Two gloved fingers open a cleanroom box by pressing this part, which carries both push pads and springs them back. Datum: the plane of its two seats on the box's front wall, midway between them; x sideways, z up, in mm.

- Seats at x ±24.5. Each has a cross-shaped key, 10.2 wide, 3.7 high and 2 proud, with ribs 1.5 thick, and a 2 mm peg in its middle.
- Guard frames at x ±52, open 20 wide from z −6 to 5, stand 4 proud. Their inner sides are notched 6 high about z 0.
- Windows at x ±52, 5 wide, z −5.3 to −1.5.
- Behind each window, 5.2 behind the datum plane, hangs a latch tongue with a 40 degree bevel under its tip from z −2.1. Push it back 0.9 against about 6 N, then lift it on the bevel.
- Stop ribs end the press at about 2.

A press may take 15 N at most. The part is washed at 50 °C and must drain static.

The pads must spring back without adding wear parts, so I mould pads, springs and plungers as one piece in dissipative polycarbonate, flat in the tool.

A leaf 11.5 mm long, 5 mm high and 1.4 mm thick joins each pad to its block. On the stops it has turned 7.5 degrees, which strains its root about 1.1%, acceptable for a moment. When the tooth comes clear, it adds only about 1 N to the tongue's 6.

The pads are 19 x 10 mm and lie flush with the guards; U-shaped grips stand 0.5 mm proud for a glove to feel. Each plunger is 2.2 mm wide, starts 0.1 mm short of the tongue and reaches 1 mm under it with a matching 40 degree bevel.

The blocks are hollow with 1.3 mm walls, fit over the keys with 0.1 mm of play and drain downward. The pegs are heat-staked in counterbores, so their heads lie sunk. A deep rib between the blocks stiffens the bar against a leaning thumb.

CAD program (build123d, mm):

```python
"""Release bar. The origin lies midway between the two faces that seat on the base."""

from math import radians, tan
from build123d import *

SIZE = 200
RIB = 1.5
HALF = SIZE / 2
DRAFT = 2
RIB_DRAFT = 0.5
ROOT_R = 0.5
PEG_HOLE = 2.1
PEG_GRIP = 1.6
PUNCH_D = 4.4
LATCH_X = 52
TONGUE_Y = -94.8
TONGUE_T = 2.2
TOOTH_Z = 12
LAND = 0.3
BITE = 0.8
DRAW = 12
CATCH_PLAY = 0.15
RECESS_Z = TOOTH_Z - CATCH_PLAY - BITE * tan(radians(DRAW))
CAM, CAM_Z = 40, RECESS_Z - LAND  # the bevel of the tongue's tip, on which the plunger lifts the freed lid
SILL_Z = 8.2
BAR_Z, LEAF_H = 13.5, 5
LEAF_T, LEAF_GAP = 1.4, 2.6
BLOCK_X, BLOCK_W, BLOCK_H, BLOCK_WALL = 24.5, 13, 6.5, 1.3
LEAF_ROOT = BLOCK_X + BLOCK_W / 2
PAD_W, PAD_H, PAD_TOP, GRIP_T, GRIP_H = 19, 10, 18, 1, 0.5
GRIPS = ((13.5, 8), (8, 5.5))
PLUNGER_W, PLUNGER_UNDER, PLUNGER_GAP, SILL_PLAY = 2.2, 1, 0.1, 0.2
DRAIN_W = 6


def bevel(y, z, angle):
    """What is cut from both plungers: it lies behind a face through (y, z) that is turned by angle from upright."""
    with BuildPart() as cutter:
        Box(SIZE, TONGUE_T, 3 * TONGUE_T, align=(Align.CENTER, Align.MIN, Align.CENTER))
    return Pos(0, y, z) * Rot(angle, 0, 0) * cutter.part


def front(y):
    """A sketch plane at y that faces the front; its x and y are the part's x and z."""
    return Plane.XZ.offset(-y)


def pair(x, y=0):
    """A place left and right of the middle."""
    return Locations((-x, y), (x, y))


with BuildPart() as bar:
    with BuildSketch(front(-LEAF_GAP)):
        Rectangle(2 * LATCH_X, LEAF_H)
        with pair(LATCH_X, PAD_TOP - PAD_H / 2 - BAR_Z):
            RectangleRounded(PAD_W, PAD_H, 1)
    extrude(amount=LEAF_T, taper=1)

    # Nested U-shaped grips on the pads, and a rib between the blocks
    with BuildSketch(front(-LEAF_GAP - LEAF_T)):
        for width, height in GRIPS:
            with pair(LATCH_X, PAD_TOP - BAR_Z):
                RectangleRounded(width, 2 * height, 2)
                RectangleRounded(width - 2 * GRIP_T, 2 * (height - GRIP_T), 2 - GRIP_T, mode=Mode.SUBTRACT)
        with Locations((0, PAD_TOP - BAR_Z - GRIP_T)):
            Rectangle(SIZE, PAD_H, align=(Align.CENTER, Align.MIN), mode=Mode.SUBTRACT)
        Rectangle(2 * BLOCK_X, RIB)
    extrude(amount=GRIP_H)

    # A deep web behind that rib, so that a thumb may lean on the bar
    with BuildSketch(front(-LEAF_GAP)):
        Rectangle(2 * BLOCK_X, RIB)
    extrude(amount=-LEAF_GAP, taper=RIB_DRAFT)

    # Hollow blocks that fit over the base's keys and pegs, and drain downward; the pegs' heads lie sunk in their faces
    with BuildSketch(front(-LEAF_GAP)):
        with pair(BLOCK_X):
            RectangleRounded(BLOCK_W, BLOCK_H, 0.8)
    extrude(amount=LEAF_GAP, both=True, taper=1)
    with BuildSketch(front(0)):
        with pair(BLOCK_X):
            Rectangle(BLOCK_W - 2 * BLOCK_WALL, BLOCK_H - 2 * BLOCK_WALL)
    extrude(amount=LEAF_GAP, taper=RIB_DRAFT, mode=Mode.SUBTRACT)
    with BuildSketch(front(0)):
        with pair(BLOCK_X, -BLOCK_H / 2):
            Rectangle(DRAIN_W, BLOCK_H)
    extrude(amount=LEAF_GAP, taper=DRAFT, mode=Mode.SUBTRACT)
    with Locations(front(-2 * LEAF_GAP)), pair(BLOCK_X):
        CounterBoreHole(PEG_HOLE / 2, PUNCH_D / 2, LEAF_GAP - PEG_GRIP)
    for x in (-LEAF_ROOT, LEAF_ROOT):
        fillet(bar.edges().filter_by(Axis.Z).sort_by_distance((x, -LEAF_GAP - LEAF_T, 0))[0], ROOT_R)

    # Plungers ride on the windows' sills. Their bevels push the tongues off the teeth, then lift the lid
    with BuildSketch(front(-LEAF_GAP)):
        with pair(LATCH_X, SILL_Z + SILL_PLAY - BAR_Z):
            RectangleRounded(PLUNGER_W, TOOTH_Z - SILL_Z - 2 * SILL_PLAY, 0.3, align=(Align.CENTER, Align.MIN))
    extrude(amount=-(LEAF_GAP + HALF + TONGUE_Y + PLUNGER_UNDER), taper=RIB_DRAFT)
    add(bevel(HALF + TONGUE_Y - PLUNGER_GAP, CAM_Z - BAR_Z, CAM), mode=Mode.SUBTRACT)

result = bar.part
```
